- This piece joins a robot's cantilevered beam to the travelling plate under it.
- Datum: top of the plate; x across the beam, y along it, with the arms toward -y.
- Plate: six M8 threads at x = ±60, y = -95, 0 and 95. Two holes at (-60, -48) and (60, 48) take 10 mm pins, 50 mm long, which end 31 mm above the plate.
- Beam: 80 mm wide, underside 32 mm above the plate. Eight M8 threads, 13 mm deep, at x = ±30, y = -100, -40, 20 and 80.
- The beam is fixed to this piece first; both are then lowered onto the plate. Pins and screws follow from above.
- Load: 1.5 kN m tipping toward -y in an emergency stop.
- It rides with the plate, so mass counts.
- 300 a year.

Screws must enter from both sides: eight from below into the beam, then six from above into the plate. A milled 6061-T6 block of 144 x 240 x 32 takes both sets. It weighs about 3 kg; steel would be almost three times that.

The width puts the plate's screws outside the 80 mm beam, where a key reaches them. Counterbores of 8.1 below and 9 above sink all the heads.

Taking the front edge as pivot, the rearmost beam screws see about 2.3 kN each and the rearmost plate screws 2.6 kN, well under an M8's clamping force.

One pin sits in a 10 mm hole and places the beam. The other sits in a slot of 12 x 10.04 that points at the first, so it sets only the direction and small errors in pin spacing don't jam. Hole and slot are cut in one set-up. Both have a lead-in at the top, where the pins enter.

The part in build123d (millimetres):

```python
"""Beam seat."""

import math
from collections import namedtuple
from itertools import product as combinations_of
from build123d import *

RIGHT = (1, 0, 0)
BACK = (0, 1, 0)
UP = (0, 0, 1)
DOWN = (0, 0, -1)
CUT = Mode.SUBTRACT


def pm(half, about=0):
    """Two values, half to each side."""
    return about - half, about + half


def grid(*coordinates):
    """All points with these x, y and z; each is a number or several."""
    return list(combinations_of(*(c if isinstance(c, (tuple, list)) else (c,) for c in coordinates)))


def row(count, pitch, about=0):
    return [about + (k - (count - 1) / 2) * pitch for k in range(count)]


Thread = namedtuple("Thread", "pitch core clear sink head key")
METRIC = {3: Thread(0.5, 2.5, 3.4, 6.5, 5.5, 2.5), 4: Thread(0.7, 3.3, 4.5, 7.5, 7, 3), 5: Thread(0.8, 4.2, 5.5, 9.5, 8.5, 4),
          6: Thread(1, 5, 6.6, 11, 10, 5), 8: Thread(1.25, 6.8, 9, 14, 13, 6), 16: Thread(2, 14, 18, 26, 24, 14)}
LEAD_IN = 0.5
PIN = 10  # ISO 2338 pins
SEAT_W, SEAT_L, SEAT_T = 144, 240, 32
SEAT_SCREWS, SEAT_DOWELS, ROOT_SCREW_Y = (pm(60), row(3, 95)), [(-60, -48), (60, 48)], row(4, 60, -10)
DOWEL_SLOT = (PIN + 2, PIN + 0.04)  # for the second dowel, which only sets the beam's direction
BOSS_X = pm(30)


def facing(points, normal):
    return Locations(*[Plane(p, z_dir=normal).location for p in points])


def boss(points, normal, d, height, mode=Mode.ADD):
    with facing(points, normal):
        Cylinder(d / 2, height, align=(Align.CENTER, Align.CENTER, Align.MIN), mode=mode)


def drill(points, normal, d, depth):
    """Holes into the face that looks along normal."""
    boss(points, -Vector(normal), d, depth, CUT)


def seat(points, normal, d, depth):
    """Fitting holes with their lead-in."""
    drill(points, normal, d, depth)
    with facing(points, normal):
        Cone(d / 2, d / 2 + LEAD_IN, LEAD_IN, align=(Align.CENTER, Align.CENTER, Align.MAX), mode=CUT)


def clear(points, normal, m, depth, sink=0):
    """Clearance holes for screws, counterbored sink deep."""
    drill(points, normal, METRIC[m].clear, depth)
    if sink:
        drill(points, normal, METRIC[m].sink, sink)


def outline(corners):
    """A face through corners (u, v) or (u, v, radius)."""
    points, turns = [Vector(c[0], c[1]) for c in corners], []
    for k, corner in enumerate(corners):
        here, radius = points[k], corner[2] if len(corner) > 2 else 0
        back, on = (points[k - 1] - here).normalized(), (points[(k + 1) % len(points)] - here).normalized()
        half = math.radians(back.get_angle(on)) / 2
        turns.append([here + back * (radius / math.tan(half)), here + (back + on).normalized() * (radius / math.sin(half) - radius),
                      here + on * (radius / math.tan(half))] if radius else [here])
    edges = []
    for turn, following in zip(turns, turns[1:] + turns[:1]):
        if len(turn) == 3:
            edges.append(Edge.make_three_point_arc(*turn))
        if (turn[-1] - following[0]).length > 1e-6:
            edges.append(Edge.make_line(turn[-1], following[0]))
    return Face(Wire(edges))


def oblong(u, v, radius=0):
    return [(u[0], v[0], radius), (u[1], v[0], radius), (u[1], v[1], radius), (u[0], v[1], radius)]


def prism(axis, corners, span, mode=Mode.ADD):
    """An outline extruded along an axis. Its corners are (y, z) along x, (x, z) along y and (x, y) along z."""
    plane, way = {"x": (Plane.YZ, RIGHT), "y": (Plane.XZ, BACK), "z": (Plane.XY, UP)}[axis]
    sketch = corners if isinstance(corners, Face) else outline(corners)
    extrude(Pos(Vector(way) * span[0]) * (plane * sketch), amount=span[1] - span[0], dir=way, mode=mode)


def dowel_slot():
    """The slot's place on the beam seat: it points at the first dowel."""
    (x0, y0), (x1, y1) = SEAT_DOWELS
    return Plane((x1, y1, SEAT_T), (x1 - x0, y1 - y0, 0), UP)


with BuildPart() as block:
    prism("z", oblong(pm(SEAT_W / 2), pm(SEAT_L / 2), 6), (0, SEAT_T))
    clear(grid(*SEAT_SCREWS, SEAT_T), UP, 8, SEAT_T, sink=9)
    clear(grid(BOSS_X, ROOT_SCREW_Y, 0), DOWN, 8, SEAT_T, sink=8.1)
    seat([(*SEAT_DOWELS[0], SEAT_T)], UP, PIN, SEAT_T)
    with BuildSketch(dowel_slot()):
        SlotOverall(*DOWEL_SLOT)
    extrude(amount=-SEAT_T, mode=CUT)
    chamfer(block.edges(Select.LAST).group_by(Axis.Z)[-1], LEAD_IN)

result = block.part
```
